- Lower half of the cell holder on a pupils' robot car; 5,000 a year.
- Datum: its middle, on the deck; y runs along the cells.
- Deck holes: 3.3 mm at y ±26, x 0.
- Two 18650 cells, 18.4 x 65 mm, side by side in opposite directions; buttons 1.2 mm high. A reversed cell must make no circuit.
- Contacts: plates 0.8 x 13.6 mm, 12 wide at -y, 30.7 at +y, with 0.8 mm pips. Springs 5.9 mm long press with 11 N.
- At the -y end: a slide switch 12.7 x 6.5 x 6.7 mm, a protection strip 22 x 7 x 2 mm, four 1.6 mm wires out.
- Wires inside: a 1.6 mm one soldered to the back of each -y plate; a 1 mm one, the mid tap, from the middle of the +y plate along the floor between the cells to the strip.
- Lid: its seam is 17 mm up. A 6 mm toe enters the -y end 14 to 15.6 mm up; a 6 mm catch hooks the +y end under an edge 10 mm up.
- Tyres stand at y ±48; neighbours at x -23 and +24.

Pockets, windows and seats in one piece make this an ABS moulding, with 1.6 mm walls and slides for the openings in both ends.

The box is 92 x 41 mm, 2 mm clear of each tyre. The cells lie 18.7 mm apart on two cradle ribs. The space left at the -y end takes the switch, strip and wiring.

Each contact drops into a 1 mm slot. The slot's front walls are the guard against reversed cells: they stand about 0.5 mm proud of the pip, with an 8 mm gap. A button passes through the gap; a flat end stops on the walls.

The back walls carry the springs' 11 N per cell, so ribs tie them to the side walls, and at the +y end buttresses reach the end wall.

Two countersunk M3 screws sink into the floor between the cells. Feet 2 mm high stand on the deck. The end walls have a window for the toe, one for the catch, a slot for the wires and a notch for the switch's knob.

The model, in build123d:

```python
"""Battery box."""

import math
from build123d import *

WALL = 1.6
DRAFT = 1
RIB_DRAFT = 0.5
RIB = 1.2
INNER_R = 0.5
M3_HOLE = 3.3
BOX_W = 41
BOX_L = 92
BOX_SEAM = 17
BOX_FOOT = 2
BOX_R = 2.6
BOX_SCREW_Y = 26
BOX_FLOOR = BOX_FOOT + WALL
CELL_D, CELL_L, CELL_X, CELL_Z, CRADLES = 18.4, 65, 9.35, 13.1, (-14, 20)  # 18650 with a button top
CONTACT_T = 0.8
CONTACT_W = 12
PIP_H = 0.8
CONTACT_SLOT = 1.0
CONTACT_WALL = 1.8
POCKET_TOP, BUTTON_GAP, WIRE_LANE, SOLDER_X, SOLDER_Z = 17.8, 8, 4, 3, 15.2
SPRING_FITTED = 5.9
NEAR_Y = -33
FAR_Y = NEAR_Y + 2 * CONTACT_T + PIP_H + CELL_L + SPRING_FITTED
SWITCH_X = 10.3
SWITCH_Z = 13.8
SWITCH_SIZE = (12.7, 6.5, 6.7)
SWITCH_NOTCH = 7.4
WIRE_EXIT = (-13.5, 9.3)
TOE_WINDOW = (7, 3.4)
TOE_Z = 15.8
CATCH_Z = 10
CATCH_W = 6
UP, DOWN = (Align.CENTER, Align.CENTER, Align.MIN), (Align.CENTER, Align.CENTER, Align.MAX)
CUT = Mode.SUBTRACT


def rib(x0, x1, y0, y1, root, tip):
    """A drafted rib that has these sizes at its root."""
    with BuildPart() as part:
        with BuildSketch(Plane.XY.offset(root)):
            with Locations(((x0 + x1) / 2, (y0 + y1) / 2)):
                Rectangle(abs(x1 - x0), abs(y1 - y0))
        extrude(amount=tip - root, taper=RIB_DRAFT)
    return part.part


END_WALL = BOX_L / 2 - WALL


def box_half(height):
    """A tub with its rim on the seam; a negative height hangs below it."""
    with BuildPart() as tub:
        with BuildSketch(Plane.XY.offset(BOX_SEAM)):
            RectangleRounded(BOX_W, BOX_L, BOX_R)
        extrude(amount=height, taper=DRAFT)
        fillet(tub.faces().sort_by(Axis.Z)[-1 if height > 0 else 0].edges(), 1.2)
        with BuildSketch(Plane.XY.offset(BOX_SEAM)):
            RectangleRounded(BOX_W - 2 * WALL, BOX_L - 2 * WALL, BOX_R - WALL)
        depth = height - math.copysign(WALL, height)
        extrude(amount=depth, taper=DRAFT, mode=CUT)
        fillet(tub.faces().filter_by(Plane.XY).sort_by_distance((0, 0, BOX_SEAM + depth))[0].edges(), INNER_R)
    return tub.part


def cradles(root, tip):
    with BuildPart() as ribs:
        for y in CRADLES:
            add(rib(-BOX_W / 2 + 1, BOX_W / 2 - 1, y - RIB / 2, y + RIB / 2, root, tip))
        with Locations((0, 0, CELL_Z)), GridLocations(2 * CELL_X, 0, 2, 1):
            Cylinder(CELL_D / 2 + (0.3 if tip < root else 0), BOX_L, rotation=(90, 0, 0), mode=CUT)
        if tip > root:  # way of the mid tap
            with BuildSketch(Plane.XZ), Locations((0, BOX_FLOOR)):
                Trapezoid(1.6, CELL_D / 2, 91, align=(Align.CENTER, Align.MIN))
            extrude(amount=BOX_L, both=True, mode=CUT)
    return ribs.part


def contact_pockets(y, way, bridged):
    """The walls stand higher than the contacts. The shoulders stand proud of the pips: a cell's button reaches one, its flat end does not."""
    lane, edge = WIRE_LANE / 2, CELL_X + CONTACT_W / 2 + 0.15
    back, slot, front = y - way * CONTACT_WALL, y + way * CONTACT_SLOT, y + way * (CONTACT_SLOT + RIB)
    with BuildPart() as pockets:
        for side in (-1, 1):
            add(rib(side * edge, side * (BOX_W / 2 - 1), back, y, BOX_FLOOR, BOX_SEAM - 2))  # tied to the side wall against the spring
            walls = [(-lane if bridged else lane, edge + RIB, back, y), (edge, edge + RIB, back, front),
                     (lane, CELL_X - BUTTON_GAP / 2, slot, front), (CELL_X + BUTTON_GAP / 2, edge + RIB, slot, front)]
            if not bridged:
                walls.append((lane, lane + RIB, back, front))
            for x0, x1, y0, y1 in walls:
                add(rib(side * x0, side * x1, y0, y1, BOX_FLOOR, POCKET_TOP))
            if not bridged:  # notch for the soldered wire
                with BuildSketch(Plane.XZ.offset(-y)), Locations((side * (CELL_X + SOLDER_X), SOLDER_Z - 1.5)):
                    Trapezoid(2.6, POCKET_TOP, 91, align=(Align.CENTER, Align.MIN))
                extrude(amount=way * CONTACT_WALL, mode=CUT)
            else:  # buttress to the end wall
                add(rib(side * CELL_X - 0.5, side * CELL_X + 0.5, y + 1, END_WALL + 0.5, BOX_FLOOR, BOX_SEAM - 2))
        add(rib(-lane - 0.5, lane + 0.5, back, y, BOX_FLOOR, CELL_Z - 3))  # the mid tap crosses this sill
    return pockets.part


shelf = SWITCH_Z - SWITCH_SIZE[2] / 2
with BuildPart() as box:
    add(box_half(BOX_FOOT - BOX_SEAM))
    add(cradles(BOX_FLOOR - 1, CELL_Z - 5))
    add([contact_pockets(NEAR_Y, 1, False), contact_pockets(FAR_Y, -1, True)])
    for x in (SWITCH_X - 2.3, SWITCH_X + 2.3):  # seat of the switch
        add(rib(x - RIB / 2, x + RIB / 2, -END_WALL - 0.5, NEAR_Y - 0.7, BOX_FLOOR, shelf))
        add(rib(x - 0.5, x + 0.5, -END_WALL + SWITCH_SIZE[1] + 0.2, NEAR_Y - 0.7, shelf, shelf + 2.5))
    for y in (-BOX_SCREW_Y, BOX_SCREW_Y):  # feet
        add(rib(-17, 17, y - RIB / 2, y + RIB / 2, BOX_FOOT, 0))
        with Locations((0, y, 0)):
            Cone(3.9, 4, BOX_FOOT, align=UP)
            Cylinder(M3_HOLE / 2, BOX_FLOOR, align=UP, mode=CUT)
        with Locations((0, y, BOX_FLOOR)):
            Cone(1.5, 3.36, 1.86, align=DOWN, mode=CUT)  # ISO 10642 M3
    with BuildSketch(Plane.XZ.offset(0.5 - END_WALL)), Locations((0, CATCH_Z)):  # window of the catch
        Rectangle(CATCH_W + 0.8, 3, align=(Align.CENTER, Align.MAX))
    extrude(amount=-2 * WALL, mode=CUT)
    with BuildSketch(Plane.XZ.offset(END_WALL - 0.5)):
        with Locations(WIRE_EXIT):
            SlotOverall(7.4, 4)
        with Locations((0, TOE_Z)):
            Rectangle(*TOE_WINDOW, align=(Align.CENTER, Align.MAX))
        with Locations((SWITCH_X, BOX_SEAM)):
            Trapezoid(SWITCH_NOTCH + 0.2, BOX_SEAM - shelf - 1, 88, align=(Align.CENTER, Align.MIN), rotation=180)
    extrude(amount=2 * WALL, mode=CUT)

result = box.part
```
